Three feelers show whether the truck's two locks and its earthing-switch tongue are being drawn in. Design the drum that lets them move only in the test position with the knob at rest. We build 300 trucks a year, one drum each.

Depths run rearward from the beam's front face, heights from the knob's axis. The drum rides on the knob's 10 mm square rod, which turns 30°. A spring 19 mm across, seated at 22 mm, pushes it rearward. In the test position a hub at 62 mm holds it forward; once the truck leaves, it must shift 10 mm and stop on a 4 mm pin, 20 mm long, lying level across the rod at 59 mm.

The feelers are 5 mm high and lie 41 to 51 mm deep. Two come from left and right, 20 mm below the axis, and move 27 mm; one comes from the right, 20 mm above, and moves 52 mm. Their tips rest 28 mm from the axis. The beam's flange is 37 mm above it. Hand forces only.

Two movements have to bar the same feelers, a 30° turn and a 10 mm shift, so one disc with slots open to the rear does both jobs. It is turned from free-cutting steel, broached square with 0.2 mm of play to slide on the rod, then milled.

The disc is 64 mm across and 20 mm thick, from 32 to 52 mm deep. It ends 1.2 mm short of the feelers' tips and 5 mm below the flange. A nose 20 mm across reaches back to the hub.

Two gates, 7 mm wide, lie 20 mm above and below the axis, with floors at 38.5 mm. At rest the feelers pass with 1 mm above and below. Turned, the gates slant and the feelers meet the disc. Shifted by 10 mm, the disc puts 6.5 mm of solid metal before them.

A third slot takes the stop pin; its floor, at 47 mm, meets the pin after 10 mm. All three are parallel and equally wide, so one cutter mills them.

CAD program (build123d, mm):

```python
"""Lock drum. It turns with the knob, and slides on the square rod. Its gates face the feelers only in the test position, with the knob at rest.

So locks and tongue stay out once the knob is turned or the truck has left, and a feeler that is drawn in keeps the knob from turning."""

from build123d import *

SIDES = (-1, 1)  # the gates lie on both sides of the axis, above and below
CROSS_Y = 74
ROD_SIDE = 10
BROACH_PILOT = 10.5
DRUM_D = 64
DRUM_Y = (32, 52)
DRUM_NOSE = CROSS_Y - 12
DRUM_STROKE = 10
FEELER_Y = 46
FEELER_W = 10
FEELER_T = 5
FEELER_OFFSET = 20
DRUM_GATE_W, DRUM_GATE_Y, DRUM_PIN_D, DRUM_PIN_Y = FEELER_T + 2, FEELER_Y - FEELER_W / 2 - 2.5, 4, DRUM_NOSE - 3
DRUM_STOP_Y = DRUM_PIN_Y - DRUM_PIN_D / 2 - DRUM_STROKE


def outline(*corners):
    """A polygon; a corner (u, v, r) is rounded."""
    with BuildSketch() as s:
        Polygon(*[c[:2] for c in corners], align=None)
        for c in corners:
            if len(c) > 2:
                fillet(s.vertices().sort_by_distance((c[0], c[1], 0))[0], c[2])
    return s.sketch


def rect(w, h, r=0, at=(0, 0), turn=0):
    with BuildSketch() as s:
        with Locations(at):
            RectangleRounded(w, h, r, rotation=turn) if r else Rectangle(w, h, rotation=turn)
    return s.sketch


SKETCH_PLANES = {"X": (Plane.YZ, Vector(1, 0, 0)), "Y": (Plane.XZ, Vector(0, 1, 0)), "Z": (Plane.XY, Vector(0, 0, 1))}


def pad(sketch, start, end, along="Z", mode=Mode.ADD):
    """Extrudes between two coordinates. The sketch's (u, v) are (y, z) along X, (x, z) along Y and (x, y) along Z."""
    plane, way = SKETCH_PLANES[along]
    extrude(Pos(way * start) * (plane * sketch), end - start, dir=way, mode=mode)


def pocket(sketch, start, end, along="Z"):
    pad(sketch, start, end, along, Mode.SUBTRACT)


def lathe(*profile, mode=Mode.ADD):
    """Revolves a closed profile of (radius, z) about z."""
    revolve(Plane.XZ * outline(*profile), Axis.Z, mode=mode)


def stepped(start, *steps, hole=0, edge=0.5):
    """A turned piece from z = start: each step is (diameter, z where it ends). Both ends are chamfered."""
    profile, z = [], start
    for d, end in steps:
        profile += [(d / 2, z), (d / 2, end)]
        z = end
    (r0, z0), (r1, z1) = profile[0], profile[-1]
    if edge:
        profile = [(r0 - edge, z0), (r0, z0 + edge), *profile[1:-1], (r1, z1 - edge), (r1 - edge, z1)]
    lathe((hole / 2, z0), *profile, (hole / 2, z1))


with BuildPart() as p:
    stepped(DRUM_Y[0], (DRUM_D, DRUM_Y[1]), (20, DRUM_NOSE), hole=BROACH_PILOT)
    pocket(rect(ROD_SIDE + 0.2, ROD_SIDE + 0.2), DRUM_Y[0], DRUM_NOSE)
    for s in SIDES:
        pocket(rect(DRUM_D, DRUM_GATE_W, at=(0, s * FEELER_OFFSET)), DRUM_GATE_Y, DRUM_NOSE)
    pocket(rect(DRUM_D + 2, DRUM_GATE_W), DRUM_STOP_Y, DRUM_NOSE)  # for the stop pin

result = p.part
```
